The rotor of a 3,000 rpm motor has to be balanced in two planes, and nothing may be cut from its core or magnets. Design the piece that sits at each end of the core for this; both ends take the same one.

The shaft's seat is 38.06 mm. The front piece stands between the shaft's collar, 44 mm across, and the core, and must hold them 6 mm apart. The core is 66 mm across. Magnets on it reach 74 mm, with their ends flush with the core's, and a glass band is wound round them afterwards. The stator's bore is 76 mm. The piece is pressed on, and the magnets' epoxy may be used. 8,000 a year.

Balance is reached by drilling shallow holes, so what I need is a plain solid ring with metal far out. The magnets' ends touch it, and ordinary steel would lead their flux past the air gap. That settles a non-magnetic material: stainless 303, which also turns and drills freely. It is turned and parted from hollow bar.

- Outside 73 mm: 0.5 mm inside the magnets' surface all round, so the band can be wound past it, and 1.5 mm of room all round as it passes through the stator's bore.
- Thickness 6 mm, faced, because the front ring sets where the core stands.
- Bore 38.02 mm, a press of 0.04 mm on the seat, helped by epoxy against the core.
- All edges have a 0.5 mm chamfer, which starts the press.

The model, in build123d:

```python
"""Balance plate. Each rotor is balanced by drilling dimples in these; they are left out"""

from build123d import *

LEAD_IN = 0.5
CORE_BORE = 38
CORE_FIT = 0.06
BALANCE_D, BALANCE_T, BALANCE_FIT = 73, 6, 0.04
BALANCE_BORE = CORE_BORE + CORE_FIT - BALANCE_FIT
bore = BALANCE_BORE
outside = BALANCE_D
z0 = 0
z1 = BALANCE_T
edge = LEAD_IN

with BuildPart() as body:
    with BuildSketch(Plane.XY.offset(z0)):
        Circle(outside / 2)
        Circle(bore / 2, mode=Mode.SUBTRACT)
    extrude(amount=z1 - z0)
    if edge:
        chamfer(body.edges().filter_by(GeomType.CIRCLE), edge)

result = body.part
```
